We need the fixed plate from which a drone's camera gimbal is sprung. The origin is the gimbal's centre, x to the right and y aft.

- Four rail clamps hold it from above, by M3 screws at x ±68 and ±87, y ±35.
- Six rubber isolators button into it at x ±51, y −30, 0 and 30. Their necks are 12 mm across, with grooves 1.9 mm wide.
- Two hangers pass up through it, reaching x ±34 and y ±17, and must be free to sway.
- A controller case, 45 mm wide and 57 mm long, is taped underneath, centred at y 57.
- Cables running sideways are tied down at (47, 59) and (−45, 47).

The gimbal and camera weigh 1.8 kg; a 2.5 g landing makes that 44 N. 200 a year.

Everything attaches to one flat plane, so the piece is routed from 1.9 mm 7075-T6 sheet, the thickness that fills the isolators' grooves. It is tumbled, which takes the sharp edges off the holes that the rubber sits in, and anodised.

The central opening is 80 × 52 mm. It gives the hangers 6 mm of sway sideways and 9 mm fore and aft, and still leaves 5 mm of metal beside the isolator holes.

Four ears reach out to x ±92 for the rail clamps. Between them the sides are cut back to x ±62, again 5 mm outside the isolator holes, because nothing is fixed there.

Aft, a shelf runs to y 88 and covers the whole controller case, which ends at 85.5. Each cable tie gets a pair of 5 × 2.8 mm slots at 7 mm centres, so the tie loops round a bridge of the plate itself.

The part in build123d (millimetres):

```python
"""Carrier plate."""

from build123d import *

PLATE = 1.9
M2_5 = 2.5
M3 = 3
M4 = 4
CLEAR = {M2_5: 2.7, M3: 3.2, M4: 4.2}
TIE_SLOT, TIE_BRIDGE = (5, 2.8), 7  # a pair of slots for a cable tie, and their distance
RAIL_X = 77.5
RAIL_CLAMP_Y = 35
RAIL_CLAMP_PITCH = 19
CARRIER_SHELF, CARRIER_TIES = (52, 88), [(47, 59), (-45, 47)]
ISOLATOR_NECK = 12
ISOLATORS = [(x, y) for x in (-51, 51) for y in (-30, 0, 30)]


def grid(x, y):
    return [(i * x / 2, j * y / 2) for i in (-1, 1) for j in (-1, 1)]


def both_sides(half):
    """An outline from its right half."""
    return half + [(-x, y) for x, y in reversed(half) if x]


RAIL_CLAMPS = grid(2 * RAIL_X, 2 * RAIL_CLAMP_Y)
RAIL_CLAMP_HOLES = [(x + s * RAIL_CLAMP_PITCH / 2, y) for x, y in RAIL_CLAMPS for s in (-1, 1)]


def outline(points, radius=0.0):
    """A polygon, with rounded corners."""
    area = sum(a[0] * b[1] - b[0] * a[1] for a, b in zip(points, points[1:] + points[:1]))
    with BuildSketch() as sketch:
        Polygon(*(points if area > 0 else points[::-1]), align=None)
        if radius:
            fillet(sketch.vertices(), radius)
    return sketch.sketch


def holes(d, places):
    with BuildSketch() as sketch:
        with Locations(*places):
            Circle(d / 2)
    return sketch.sketch


def tie_slots(places, angle=0):
    """Two slots with a bridge between them; the cable runs along the angle."""
    with BuildSketch() as sketch:
        with Locations(*[Pos(*place) * Rot(0, 0, angle) for place in places]):
            with GridLocations(0, TIE_BRIDGE, 1, 2):
                SlotOverall(*TIE_SLOT)
    return sketch.sketch


x, y = RAIL_X + RAIL_CLAMP_PITCH / 2 + 5, RAIL_CLAMP_Y + 6
half = [(x, -y), (x, 12 - y), (62, 19 - y), (62, y - 19), (x, y - 12), (x, y), (CARRIER_SHELF[0], y + 4), (CARRIER_SHELF[0], 70), (26, CARRIER_SHELF[1])]
with BuildPart() as part:
    with BuildSketch():
        add(outline(both_sides(half), 4))
        RectangleRounded(80, 52, 5, mode=Mode.SUBTRACT)
        add(holes(ISOLATOR_NECK, ISOLATORS), mode=Mode.SUBTRACT)
        add(holes(CLEAR[M3], RAIL_CLAMP_HOLES), mode=Mode.SUBTRACT)
        add(tie_slots(CARRIER_TIES), mode=Mode.SUBTRACT)
    extrude(amount=PLATE)

result = part.part
```
